Two of these hold the foot of a fly reel to its frame for good, so we need 2,400 a year.

Take the flat inside the frame as zero and measure outward. Frame and foot together are 3.5 mm thick, with a 2.3 mm hole through both. The outer end lies in a counterbore 4.6 mm across and at least 1.8 mm deep, and must stay below its mouth, because the rod's seat lies there. On the inner side the spool's edge passes 1.3 mm from the flat.

With a leader at breaking load and a hand on the handle, the worse-loaded one of the pair sees about 300 N of tension. The frame is already enamelled when the foot goes on, and the joint gets wet in use.

A screw could work loose and a solid rivet needs heavy blows next to finished enamel. I use a rivet with a hollow end that is rolled over. It is turned from nickel silver, which forms well and stands up to water.

The shank is 2.2 mm, for easy entry into the 2.3 mm hole. The end is drilled 1.3 mm, and the bore runs 0.3 mm into the grip, before the drill's point. The weakest ring there has 2.5 mm², so 300 N gives about 120 MPa.

The inner head is 3.6 mm across and 0.7 mm thick, which leaves 0.6 mm to the passing spool. Rolled over, the outer end is 3.3 mm across and 0.6 mm high. It lies well inside the counterbore, with room round it for the rolling tool.

The model, in FreeCAD:

```python
"""Foot rivet, as set. z points outward from the counterbore's floor; the flat inside the frame is at z = -3.5."""

from math import radians, tan
import FreeCAD as App
import Part
from FreeCAD import Vector

SEAT_AT = 37.9
FOOT_AT = 45.6
COUNTERBORE_Z = 4.2
RIVET_D = 2.2
RIVET_BORE = 1.3
ROLL_D = 3.3
ROLL_H = 0.6
ROLL_R = 0.45
RIVET_BORE_DEPTH, RIVET_HEAD_D, HEAD_T, DRILL_POINT = 0.3, 3.6, 0.7, 118


def stud(grip, *steps):
    """A rivet or post, with steps (diameter, length) below its grip; its hollow end is rolled over on z = 0."""
    piece = Part.makeCylinder(ROLL_D / 2, ROLL_H)
    z = 0
    for d, length in ((RIVET_D, grip), *steps):
        z -= length
        piece = piece.fuse(Part.makeCylinder(d / 2, length, Vector(0, 0, z)))
    piece = piece.cut(drilled(RIVET_BORE, ROLL_H, -RIVET_BORE_DEPTH)).removeSplitter()
    top = max(piece.Faces, key=lambda f: f.CenterOfMass.z)
    return piece.makeFillet(ROLL_R, top.Edges)


def drilled(d, mouth, floor):
    """A blind hole with the drill's point."""
    point = d / 2 / tan(radians(DRILL_POINT / 2))
    bore = Part.makeCylinder(d / 2, mouth - floor, Vector(0, 0, floor))
    return bore.fuse(Part.makeCone(0, d / 2, point, Vector(0, 0, floor - point)))


result = stud(FOOT_AT - COUNTERBORE_Z - SEAT_AT, (RIVET_HEAD_D, HEAD_T))
Part.show(result)
```
